Design the piece that joins a gearmotor to a worm housing in a prosthetic hand, holds the worm's lower end, and sets its end play to 0.02 mm. Distances run down the worm's axis from the face that carries the thrust bearing, 9 mm outside.

A bush, 5.52 mm outside for a press fit and 2 mm long, lies from 0 to 2. The worm's tail ends at 5.2. The gearhead's 5.48 mm boss begins at 5.6, and its M8 × 0.5 nose at 8.9; both must be in line with the bush. The housing has an M10 × 0.5 thread down to 2.9, then a 10.2 mm pilot bore to its foot at 5.7. Below that, the room is 12.8 mm across. An M2 lock screw comes through the housing's wall at 3.9, to hold the piece where it is set.

Thrust is 139 N at full grip and 266 N in an overload. On two of the six drives there is no space for a jam nut behind the nose, yet the motor must not work loose there either. The hand maker needs 300 a year.

Alignment comes first: one reamed 5.5 mm bore takes both the bush and the gearhead's boss, so worm and motor shaft share an axis. Outside thread, pilot and bore are turned in one chucking.

Free-cutting steel suits the fine threads and the thin wall, which is 0.8 mm between the M8 thread and the 9.6 mm waist. The outer thread is 2.4 mm long. At 266 N its shear is about 266 / (π × 9.7 × 2.4 / 2) = 7 MPa.

Screwing the collar in or out sets the end play. For this its 11 mm nose stops 0.2 mm short of the housing's foot, and four shallow scallops take a spanner. A relief groove behind the thread lets it screw in fully. The housing's lock screw then bears on the pilot and keeps the setting.

An M2 hole 7.7 mm down meets the gearhead's boss, so a set screw can hold the motor where no jam nut fits. All six are drilled alike, which keeps them one part.

CAD program (CadQuery, mm):

```python
"""Motor collar. Its thread takes the worm's thrust and sets its end play. One reamed bore holds the worm's lower bush and the gear head's boss in line.
z runs up the worm's axis. The face that carries the thrust bearing is at z = -9.3, and the brief's distances count down from there."""

import cadquery as cq

RUN_PLAY = 0.03
BUSH_D = 5.5
THRUST_Z = -9.3
LEAD_IN = 0.3
SEAT_EDGE = 0.2
LOCK_THREAD = 2
COLLAR_THREAD = 10
COLLAR_THREAD_END = -11.7
COLLAR_RELIEF = (9.3, 0.8)
PILOT_D = 10.2
COLLAR_Z = -20.5
WAIST_D = 9.6
WAIST_L = 1.1
NOSE_D = 11
NOSE_TOP = -15.2
SCALLOP = (3, 6.35, -16)
SCALLOP_ANGLE = 70
COLLAR_TAP_DEPTH, COLLAR_DRILL_DEPTH = 3.1, 3.9
MOTOR_LOCK_Z = -17
MOTOR_THREAD = 8
FINE_PITCH = 0.5


def turned(points):
    """A solid of revolution about z through (radius, z) points."""
    return cq.Workplane("XZ").polyline(points).close().revolve(360, (0, 0, 0), (0, 1, 0))


foot, thread_r, pilot, core, bore = COLLAR_Z, COLLAR_THREAD / 2, (PILOT_D - RUN_PLAY) / 2, (MOTOR_THREAD - FINE_PITCH) / 2, BUSH_D / 2
relief, relief_end = COLLAR_RELIEF[0] / 2, COLLAR_THREAD_END - COLLAR_RELIEF[1]
body = turned([(MOTOR_THREAD / 2, foot), (WAIST_D / 2, foot), (WAIST_D / 2, foot + WAIST_L), (NOSE_D / 2, foot + WAIST_L), (NOSE_D / 2, NOSE_TOP), (pilot, NOSE_TOP), (pilot, relief_end),
               (relief, relief_end), (relief, COLLAR_THREAD_END), (thread_r, COLLAR_THREAD_END), (thread_r, THRUST_Z - LEAD_IN), (thread_r - LEAD_IN, THRUST_Z), (bore + SEAT_EDGE, THRUST_Z),
               (bore, THRUST_Z - SEAT_EDGE), (bore, foot + COLLAR_DRILL_DEPTH), (core, foot + COLLAR_DRILL_DEPTH), (core, foot + COLLAR_TAP_DEPTH), (MOTOR_THREAD / 2, foot + COLLAR_TAP_DEPTH)])

scallops = (
    cq.Workplane("XY", origin=(0, 0, foot))
    .polarArray(SCALLOP[1], SCALLOP_ANGLE, 360, 4)
    .circle(SCALLOP[0] / 2)
    .extrude(SCALLOP[2] - foot)
)
motor_lock = (
    cq.Workplane("YZ", origin=(0, 0, MOTOR_LOCK_Z))
    .circle(LOCK_THREAD / 2)
    .extrude(NOSE_D)
    .rotate((0, 0, 0), (0, 0, 1), SCALLOP_ANGLE + 45)
)

result = body.cut(scallops).cut(motor_lock)
```
